- Hangs the saddle of a gearbox jack on a lengthwise shaft, so that the saddle can rock 8° to each side. Two per jack, 4,000 a year.
- Datum: shaft centre. The shaft is 10 mm; the saddle's flat underside is 11 mm above it, and the lug joins it there.
- Along the shaft, the lug sits 1 mm outside a fixed hinge plate, whose top stops the saddle at 8°; a snap ring follows.
- The rear lug dips between two fixed plates with 21 mm between them, centred on the shaft. Their tops are 3 mm above the shaft's centre.
- Load: up to 4 kN downward on one lug when the gearbox is off centre.
- The maker cuts and welds plate.

The narrow gap sets the width. The lug is 18 mm wide, with a 9 mm radius about the shaft, so its round end stays 1.5 mm from each plate as the saddle rocks. Its straight sides lean towards the plates at 8°, and still clear their top edges by about 1 mm.

I cut it by laser from 6 mm S355. The load presses the top of the bore onto the shaft: 4,000 / (6 × 10) = 67 MPa. There is 6 mm of metal between bore and saddle, and 4 mm below the bore, which only carries uplift. The flat top gives an 18 mm weld seat on the outer face and 6 mm at each end. The inner face must stay bare: a fillet there would foul the hinge plate, which is 1 mm away and meets the saddle at full rock. A 4 mm fillet on the other three sides has a throat of 2.8 × (18 + 6 + 6) = 84 mm², so even the whole 4 kN would put only 48 MPa on it. The 10 mm bore is reamed in line with the other lug's once both are welded on.

The part in CadQuery (millimetres):

```python
"""Saddle lug."""

import cadquery as cq

THIN = 6
HINGE_Z = 33
HINGE_D = 10
HINGE_R = 9
SADDLE_Z = 44


lug = (
    cq.Workplane("XY")
    .moveTo(-HINGE_R, 0)
    .threePointArc((0, -HINGE_R), (HINGE_R, 0))
    .lineTo(HINGE_R, SADDLE_Z - HINGE_Z)
    .lineTo(-HINGE_R, SADDLE_Z - HINGE_Z)
    .close()
    .moveTo(0, 0)
    .circle(HINGE_D / 2)
    .extrude(THIN)
)

result = lug
```
